At the front of a delimbing head a sprung knife slides up and down on the frame's nose. This part closes the nose and is the knife's slideway. Heights are from the nose's lower edge.

- It is welded to the ends of two upright plates, 12 mm thick, 152 mm apart inside and 163 mm high.
- The knife's guides and keeper are held by four M12 bolts at 40 mm each side of the middle, at heights of 26 and 131 mm. The bolts reach 14 mm into this part.
- A 48.3 mm spring tube is welded upright to the middle of its rear face.
- A limb can press the knife towards the frame with 21 kN, 128 mm below the lower edge.
- Bark and resin; 150 a year.

The limb tips the knife about the nose's lower edge, so the upper bolts are pulled. The moment is 21 kN × 128 mm. Over the 131 mm up to those bolts that makes 20.5 kN, or about 10 kN each.

I make the part a flat plate of 15 mm S355, laser-cut, with the four holes tapped. It takes the bolts' full 14 mm, and no nut has to be reached inside the closed nose.

It is 176 × 163 mm, the outer size of the two upright plates. It therefore covers their ends, and the limb's push at the lower edge goes into their edges instead of through a weld. The upper bolts' 20.5 kN, though, pulls on the welds at the top of both plates, so these must run right up to the upper edge. The plain front face lets the knife slide over its whole width.

The model, in FreeCAD:

```python
"""Nose end. y points up, and the nose's lower edge is at y = -568; the front face is at z = 0."""

import FreeCAD as App
import Part
from FreeCAD import Vector

SIDES = RIGHT, LEFT = 1, -1
SPINE_IN = 76
SPINE_T = 12
BELLY_TOP = -568
SPINE_OUT = SPINE_IN + SPINE_T
NOSE_END_T = 15
NOSE_END_TOP = -405
GUIDE_X = 40
GUIDE_Z = (-437, -542)


def panel(x0, x1, y0, y1, t):
    return Part.makeBox(x1 - x0, y1 - y0, t, Vector(x0, y0, 0))


def holes(plate, points, d):
    """Round holes right through the plate."""
    t = plate.BoundBox.ZMax
    return plate.cut([Part.makeCylinder(d / 2, t + 2, Vector(x, y, -1)) for x, y in points])


TOP_KNIFE_BOLTS = [(s * GUIDE_X, z) for z in GUIDE_Z for s in SIDES]

plate = panel(-SPINE_OUT, SPINE_OUT, BELLY_TOP, NOSE_END_TOP, NOSE_END_T)
plate = holes(plate, TOP_KNIFE_BOLTS, 12)

result = plate
Part.show(result)
```
